The roof of a small contest robot carries its circuit board and lets the wiring down into the frame. Measure from above the wheel axle's middle, x forward, y to the side.

- Frame standoffs below, M3, at (32, ±41) and (-7.8, ±41).
- Board standoffs above, M3, at (34.7, ±31.8) and (-7.9, ±31.8).
- Power and opponent-sensor leads come down within x = 1 to 23 and y = ±11; line sensor leads pass in a bundle near (21, ±25).
- An upright face plate has its rear surface at x = 38.6. When hit, it should find support here, with about 30 N.
- A hand presses with 50 N over any frame standoff.
- Children handle it, and like to add parts of their own.
- The yearly need is 1,000 pieces at a low price.

The front edge does a second job. I end the plate at x = 38.3, so the face plate has 0.3 mm of free play and then leans on that edge. The 30 N goes through the plate in its own plane, where it is strongest.

A hand over a standoff loads the acrylic in plain compression, so 2.8 mm sheet is ample. Laser cutting suits a flat part in this number. The outline is 50.9 x 92 mm, which leaves at least 4.8 mm outside the frame screws' centres, and its corners have a 5 mm radius for the hands that hold it.

One 24 x 24 mm window passes all the central leads, with 3 mm corner radii against cracks. A 12 mm hole on each side takes the line sensor bundle and lets it slant outward on its way down. Two 3 x 6 mm slots stay free for ties or added parts.

CAD program (FreeCAD, mm):

```python
"""Top deck."""

import FreeCAD as App
import Part
from FreeCAD import Vector

RIGHT, LEFT = -1, 1
SIDES = (RIGHT, LEFT)
M3_HOLE = 3.2
ACRYLIC = 2.8
CUT_R = 0.5  # corners of the slots
TOP_W, TOP_FRONT, TOP_REAR, TOP_R = 92, 38.3, -12.6, 5
WEDGE_POSTS = [(32, side * 41) for side in SIDES]
REAR_POSTS = [(-7.8, y) for _, y in WEDGE_POSTS]
UPPER_POSTS = WEDGE_POSTS + REAR_POSTS
TOP_WINDOW, TOP_WINDOW_X, WINDOW_R = (24, 24), 12, 3
TOP_HOLE_D, TOP_HOLE_AT = 12, (19, 25)
TOP_SLOT, TOP_SLOT_AT = (3, 6), (5.5, 27.5)
BOARD_X = 13.4
BOARD_HOLES = [(way * 21.3, side * 31.8) for way in (1, -1) for side in SIDES]
BOARD_POSTS = [(BOARD_X + x, y) for x, y in BOARD_HOLES]


def both_sides(x, y):
    return [(x, side * y) for side in SIDES]


def rounded_plate(x, y, length, width, radius):
    """Plate centred on (x, y), with its upright edges rounded."""
    box = Part.makeBox(length, width, ACRYLIC, Vector(x - length / 2, y - width / 2, 0))
    upright = [e for e in box.Edges if e.BoundBox.ZLength > ACRYLIC / 2]
    return box.makeFillet(radius, upright)


deck = rounded_plate((TOP_FRONT + TOP_REAR) / 2, 0, TOP_FRONT - TOP_REAR, TOP_W, TOP_R)

cuts = [rounded_plate(TOP_WINDOW_X, 0, *TOP_WINDOW, WINDOW_R)]
for x, y in both_sides(*TOP_SLOT_AT):
    cuts.append(rounded_plate(x, y, *TOP_SLOT, CUT_R))
for x, y in UPPER_POSTS + BOARD_POSTS:
    cuts.append(Part.makeCylinder(M3_HOLE / 2, ACRYLIC + 2, Vector(x, y, -1)))
for x, y in both_sides(*TOP_HOLE_AT):
    cuts.append(Part.makeCylinder(TOP_HOLE_D / 2, ACRYLIC + 2, Vector(x, y, -1)))

result = deck.cut(cuts)
Part.show(result)
```
